We need the moving surface at the trailing edge of each tailplane half: two per drone, 240 a year.

Take the hinge axis as datum, x forward. The gap in the tailplane is 297 long. At each end a cap 1.5 thick plugs into the surface and carries the hinge rod, and needs 1 mm of running clearance. The trailing edge is 48 behind the axis. A fixed spar stands 7.5 ahead of it, and the surface turns ±25° without opening a slot. A horn is bonded to the underside, from 4 to 26 behind the axis.

Air load is about 0.11 N m, but the servo can stall at 1 N m. The two ailerons on the wing have the same chord and hinge position and are 629 long; sharing something with them would help the cost.

With a constant chord and a straight hinge, every section is the same, so this can be a length of hollow profile. The ailerons can be cut from it too, about 220 m a year in all. I saw PC-ABS profile to 297 - 2 × (1.5 + 1) = 292 mm and paint it.

The nose is an arc of 6.3 mm radius about the hinge axis. It keeps the same gap at every angle and clears the spar by 1.2 mm. Two flat flanks run back to a trailing edge 1.8 mm thick.

The wall is 0.9 mm, and the last 8 mm are solid. The closed section matters for twist: it encloses about 340 mm², so the servo's full 1 N m makes only 1,000 / (2 × 340 × 0.9) = 1.6 MPa of shear. The open ends take the caps.

The model, in build123d:

```python
"""Elevator."""

import math
from collections import namedtuple
from build123d import *

SKIN = 0.9  # wall of wings and tail
Surface = namedtuple("Surface", "rows camber tip horn notch droop", defaults=(None,) * 4)
TAILPLANE = Surface(((0, 0, 214), (316, -60, 154)), 0, ((332, -68, 146), (348, -91, 123), (364, -133, 81), (380, -198, 16)), 54, (-34, 263), 0)
FLAP, FLAP_NOSE, FLAP_GAP, FLAP_CAP = 48, 6.3, 1, 1.5
CUT = Mode.SUBTRACT


def wider(limits, by):
    return limits[0] - by, limits[1] + by


def flap_section(inset=0, end=FLAP):
    """A round nose and two flat flanks, inset from the outside."""
    lean = math.asin((FLAP_NOSE - SKIN) / FLAP)
    r = FLAP_NOSE - inset
    shoulder, tail = (-r * math.sin(lean), r * math.cos(lean)), (r - end * math.sin(lean)) / math.cos(lean)
    with BuildSketch(Plane.XZ) as section:
        with BuildLine():
            ThreePointArc(shoulder, (r, 0), (shoulder[0], -shoulder[1]))
            Polyline(shoulder, (-end, tail), (-end, -tail), (shoulder[0], -shoulder[1]))
        make_face()
    return section.sketch


FLAP_HOLLOW = (SKIN, FLAP - 8)


def flap_reach(surface):
    return wider(surface.notch, -FLAP_GAP - FLAP_CAP)


surface = TAILPLANE

length = flap_reach(surface)[1] - flap_reach(surface)[0]
with BuildPart() as profile:
    extrude(flap_section(), length / 2, both=True)
    extrude(flap_section(*FLAP_HOLLOW), length / 2, both=True, mode=CUT)

result = profile.part
```
